- Carries the upright geared motor that turns a gantry's gripper head. Datum: the pinion's axis; y points to the centre of the ring gear, 288 mm away.
- Above: a reducer with a 120 mm square flange, a 100 mm spigot 12 mm long, and four M8 threads on a 130 mm circle, at 45° to the axes.
- Below: a flat steel flange with a 110 mm hole and M10 threads at x = ±78, y = ±52. The pinion hangs through the hole.
- Tooth play must be settable by moving the motor 3 mm either way along y. Two jack screws at x = ±60 push toward the ring gear; they reach an edge 70 to 80 mm behind the axis.
- Gear forces at peak torque: 3.3 kN along x, 1.2 kN pushing the pinion out of mesh.
- 12 a year.

The plate has to centre the reducer exactly and still let it slide in one direction. A 100 mm bore takes the spigot. Four slots, 11 mm wide and 6 mm longer than wide, let the plate move 3 mm each way toward the ring gear. The jack screws bear on its straight rear edge, 75 mm from the axis, and back it against the 1.2 kN.

The reducer's screws come from below, where the plate must lie flat, so their heads sink into counterbores 9 mm deep. At 20 mm thickness 11 mm remain under the heads, and the spigot's 12 mm is fully housed.

The slots lie at x = ±78, outside the reducer's flange, so a spanner reaches the bolts from above. That sets the length of 190 mm.

I mill it from 6061-T6: the bore and both faces need machining anyway, and aluminium cuts fast and keeps the drive light.

CAD program (FreeCAD, mm):

```python
"""C drive plate."""

import math
import FreeCAD as App
import Part
from FreeCAD import Vector

CLEAR = {4: 4.5, 5: 5.5, 6: 6.6, 8: 9, 10: 11, 12: 13.5, 14: 16, 16: 17.5, 20: 24}
SUNK = {6: (11, 7), 8: (15, 9), 10: (18, 11)}  # counterbores: across, deep
PLATE_T = 20
ADJUST = 6
SPIGOT_D = 100
REDUCER_PCD = 130
C_PLATE_L = 190
C_PLATE_W = 150
UP = Vector(0, 0, 1)


def pm(a, mid=0):
    return (mid - a, mid + a)


def grid(xs, ys, z):
    """Places at every x and y given."""
    return [Vector(a, b, z) for a in xs for b in ys]


def polar(r, angle):
    return (r * math.cos(math.radians(angle)), r * math.sin(math.radians(angle)))


def circle(pcd, count, z):
    return [Vector(*polar(pcd / 2, 360 * (k + 0.5) / count), z) for k in range(count)]


DRIVE_BOLTS = grid(pm(78), pm(52), 0)


def slot(place, travel, d, t):
    """A slot along y, travel between its end centres, t high."""
    r = d / 2
    h = travel / 2
    a, b = Vector(r, -h, 0), Vector(r, h, 0)
    c, e = Vector(-r, h, 0), Vector(-r, -h, 0)
    edges = [
        Part.LineSegment(a, b).toShape(),
        Part.Arc(b, Vector(0, h + r, 0), c).toShape(),
        Part.LineSegment(c, e).toShape(),
        Part.Arc(e, Vector(0, -h - r, 0), a).toShape(),
    ]
    return Part.Face(Part.Wire(edges)).extrude(UP * t).translated(place)


def drill(part, places, d, depth):
    """Holes that go up from places."""
    return part.cut([Part.makeCylinder(d / 2, depth, place, UP) for place in places])


def pierce(part, places, d, t):
    """Holes through a plate that stands t high on places."""
    return drill(part, places, d, t)


def counterbore(part, places, m, t):
    part = pierce(part, places, CLEAR[m], t)
    return drill(part, places, *SUNK[m])


def lead_in(part, d, zs, size):
    """Chamfers the round edges of diameter d at the heights zs."""
    edges = [
        e for e in part.Edges
        if isinstance(e.Curve, Part.Circle)
        and abs(2 * e.Curve.Radius - d) < 0.001
        and any(abs(e.Curve.Center.z - z) < 0.001 for z in zs)
    ]
    return part.makeChamfer(size, edges)


length = C_PLATE_L
width = C_PLATE_W

p = Part.makeBox(length, width, PLATE_T, Vector(-length / 2, -width / 2, 0))
corners = [e for e in p.Edges if abs(e.Vertexes[0].Z - e.Vertexes[1].Z) > 1]
p = p.makeFillet(8, corners)
p = pierce(p, [Vector(0, 0, 0)], SPIGOT_D, PLATE_T)
p = p.cut([slot(place, ADJUST, CLEAR[10], PLATE_T) for place in DRIVE_BOLTS])
p = lead_in(p, SPIGOT_D, [PLATE_T], 0.5)
p = counterbore(p, circle(REDUCER_PCD, 4, 0), 8, PLATE_T)

result = p.removeSplitter()
Part.show(result)
```
